In a servo's gear train one gear has to turn round a fixed post that stands in its way. Please design its wheel; the pinion on top is a separate steel part with a 2.93 mm spigot, on which your wheel must hold 0.12 N m.

Heights are from the underside of your teeth. The post shares your axis. It is 8.2 mm across up to z 1.45 and 4.3 mm up to z 3.95. The pinion's teeth start at z 5.45, and its spigot reaches down to z 4.0.

You are driven by a 12-tooth pinion, module 0.3, 25 degrees, shifted +0.2, 9 mm away, toothed up to z 1.4 with the last 0.3 mm chamfered. The ratio is 4. On that same axis, from z 1.45 upward, turns another pinion 6.2 mm across.

Speed is about 1,000 rpm, in grease. One per servo makes 50,000 a year.

The post forces a hat shape: a toothed rim at the bottom, a drum over the post, and a web on top that carries the pinion.

Ratio 4 gives 48 teeth, shifted -0.2, on a rim 14.88 mm across. The tooth force is 0.12 / 0.0072 = 17 N, light enough for brass with a 1.1 mm face. The rim ends 0.35 mm under the neighbouring pinion.

The drum has to fit between the post and that pinion, whose teeth come within 5.9 mm of my axis. At 11 mm outside it clears them by 0.4 mm, and at 9 mm inside it clears the post by 0.4 mm, which leaves a 1 mm wall.

The web is 1.3 mm thick, with a reamed 2.9 mm bore that grips the spigot by 0.03 mm. The part is turned from bar in two set-ups, one from each end, and then hobbed.

The model, in build123d:

```python
"""Second wheel."""

import math
from build123d import *

STAGE_2 = (0.3, 12, 48, 0.05)
PRESSURE_ANGLE, SHIFT = 25, 0.2  # pinions are shifted outward and wheels inward
WHEEL_2_FACE = 1.1
WHEEL_2_H = 5.45
DRUM_D, DRUM_BORE, DRUM_WEB = 11, 9, 1.3
SMALL_SEAT_D = 2.9
CHAMFER = 0.1


def tip_d(module, teeth, shift, _):
    return module * (teeth + 2 + 2 * shift)


def wheel_of(stage):
    return stage[0], stage[2], -SHIFT, stage[3]


def tooth_outline(module, teeth, shift, backlash):
    """The outline of an involute gear with round roots; one tooth points along +x."""
    alpha, pitch = math.radians(PRESSURE_ANGLE), 2 * math.pi / teeth
    base = module * teeth / 2 * math.cos(alpha)
    root, tip = module * (teeth / 2 + shift - 1.25), tip_d(module, teeth, shift, backlash) / 2
    foot = root + 0.2 * module
    start = max(base, foot)

    def at(radius, turn):
        return radius * math.cos(turn), radius * math.sin(turn), 0

    def flank(radius, tooth, side):
        roll = math.acos(base / max(radius, base))
        half = (math.pi / 2 + 2 * shift * math.tan(alpha) - backlash / module) / teeth + math.tan(alpha) - alpha - math.tan(roll) + roll
        return at(radius, tooth * pitch + side * half)

    edges = []
    for k in range(teeth):
        for side in (-1, 1):
            for part in ((0, 0.1, 0.3), (0.3, 0.65, 1)):
                edges.append(Edge.make_three_point_arc(*(flank(start + f * (tip - start), k, side) for f in part)))
            if start > foot:
                edges.append(Edge.make_line(flank(foot, k, side), flank(start, k, side)))
        edges.append(Edge.make_three_point_arc(flank(tip, k, -1), at(tip, k * pitch), flank(tip, k, 1)))
        edges.append(Edge.make_three_point_arc(flank(foot, k, 1), at(root, (k + 0.5) * pitch), flank(foot, k + 1, -1)))
    return Face(Wire.combine(edges)[0])


def half_section(points):
    """A turned outline of (diameter, height) points."""
    with BuildSketch(Plane.XZ) as section:
        with BuildLine():
            Polyline([(d / 2, z) for d, z in points], close=True)
        make_face()
    return section.sketch


def bore(diameter, top, bottom):
    """A bore from its top down, with both mouths broken."""
    return [(diameter + 2 * CHAMFER, top), (diameter, top - CHAMFER), (diameter, bottom + CHAMFER), (diameter + 2 * CHAMFER, bottom)]


def drum_outside():
    return [(DRUM_D, WHEEL_2_FACE), (DRUM_D, WHEEL_2_H - 2 * CHAMFER), (DRUM_D - 4 * CHAMFER, WHEEL_2_H)]


def drum_inside():
    return [(DRUM_BORE + 2 * CHAMFER, 0), (DRUM_BORE, CHAMFER), (DRUM_BORE, WHEEL_2_H - DRUM_WEB)]


with BuildPart() as wheel:
    extrude(tooth_outline(*wheel_of(STAGE_2)), WHEEL_2_FACE, dir=(0, 0, 1))
    revolve(half_section([(0, WHEEL_2_FACE), *drum_outside(), (0, WHEEL_2_H)]), Axis.Z)
    revolve(half_section([(0, WHEEL_2_H), *bore(SMALL_SEAT_D, WHEEL_2_H, WHEEL_2_H - DRUM_WEB), *reversed(drum_inside()), (0, 0)]), Axis.Z, mode=Mode.SUBTRACT)

result = wheel.part
```
